Design the backing for an LED strip that shines out through a vehicle's corner. Each vehicle has two right-hand corners and two mirrored ones; 48 pieces a year.

Measure from the end face (y, backwards), the side face (x, inwards) and the underside of the roof plate (z, down). The skin runs along the end face, cuts the corner at 45 degrees between x = 84 and y = 84, follows the side to y = 169, then turns inwards at 45 degrees.

The strip is 12 wide, 2 thick, self-adhesive and bends no tighter than R20. Its lit face must lie 10 behind the skin's outside and its centreline at z = 17. Light is needed from x = 338 on the end face round to 12 past the last corner.

A tap for a deck screw comes through the roof at x = 15, y = 130, and needs 5 mm below it. The only load is the strip. Dry interior.

The strip needs a smooth backing 12 mm behind the skin that follows three 45 degree corners. I use a band of 2 mm DC01, laser cut and rolled at each corner to R25 inside. Its outside is then R27, which the strip can follow; a sharp fold would be tighter than its R20.

The band is 34 mm high and hangs edge-on from the roof plate, to which it is welded. The strip's centreline at 17 is thus also the band's own middle. Turned over, the same piece fits the mirrored corner. That is why the notch for the tap, 20 long and 6 deep, is cut in both edges. The band runs on past the lit length at both ends, so the whole strip is backed.

The part in CadQuery (millimetres):

```python
"""Strip carrier. Hangs from the nose roof and holds a light strip behind the windows, facing out. It is turned over for the other corner.

x runs outward from the vehicle's middle to the side face at 800, and y toward the end face at 1600. z points up from the band's middle, 17 below the roof plate's underside."""

import math
import cadquery as cq

END, SIDE, HEIGHT = 1600, 800, 450
WAIST = 705  # half width between the noses, so that the corner scanners see along the sides
NOSE_BACK = 1386
OUTER_CHAMFER = 84
INNER_CHAMFER = 45
SKIN = 2
DECK_T = 6
TOP = HEIGHT - DECK_T
LIGHT_X = 462
LIGHT_Z = 421
LIGHT_WRAP = 12
STRIP_IN = 10
STRIP_BEND_R = 25
STRIP_NOTCH = (20, 6)
ROOF_T = 6
ROOF_UNDER = TOP - ROOF_T
NOSE_SIDE_SCREW = (785, 1470)


def toward(a, b, distance):
    p = cq.Vector(a) + (cq.Vector(b) - cq.Vector(a)).normalized() * distance
    return p.x, p.y


def inset(line, by):
    """An open line moved to its left."""
    points = [cq.Vector(p) for p in line]
    left = [cq.Vector(0, 0, 1).cross(b - a).normalized() for a, b in zip(points, points[1:])]
    moved = [p + (m + n) * (by / (1 + m.dot(n))) for p, m, n in zip(points, left[:1] + left, left + left[-1:])]
    return [(p.x, p.y) for p in moved]


def folded(line, t, r):
    """The section of a sheet whose outside follows the line, with inside radius r."""
    inner = inset(line, t)
    section = cq.Workplane("XY").moveTo(*inner[0])
    for points, radius in ((line, r + t), (inner[::-1], r)):
        section = section.lineTo(*points[0])
        for a, corner, b in zip(points, points[1:], points[2:]):
            turn = (cq.Vector(corner) - cq.Vector(a)).getAngle(cq.Vector(b) - cq.Vector(corner))
            reach = radius * math.tan(turn / 2)
            section = section.lineTo(*toward(corner, a, reach))
            section = section.tangentArcPoint(toward(corner, b, reach), relative=False)
        section = section.lineTo(*points[-1])
    return section.close()


CORNER = [(WAIST, NOSE_BACK), (SIDE - INNER_CHAMFER, NOSE_BACK), (SIDE, NOSE_BACK + INNER_CHAMFER), (SIDE, END - OUTER_CHAMFER), (SIDE - OUTER_CHAMFER, END)]
STRIP_LINE = inset([toward(CORNER[2], CORNER[1], LIGHT_WRAP + 10), *CORNER[2:], (LIGHT_X - 20, END)], STRIP_IN)
STRIP_CARRIER_LINE = inset(STRIP_LINE, SKIN)

half = ROOF_UNDER - LIGHT_Z
notches = (  # room for a deck screw's tap
    cq.Workplane("XY")
    .pushPoints([(*NOSE_SIDE_SCREW, s * half) for s in (-1, 1)])
    .box(STRIP_NOTCH[0], STRIP_NOTCH[0], 2 * STRIP_NOTCH[1])
)
result = folded(STRIP_CARRIER_LINE, SKIN, STRIP_BEND_R).extrude(half, both=True).cut(notches)
```
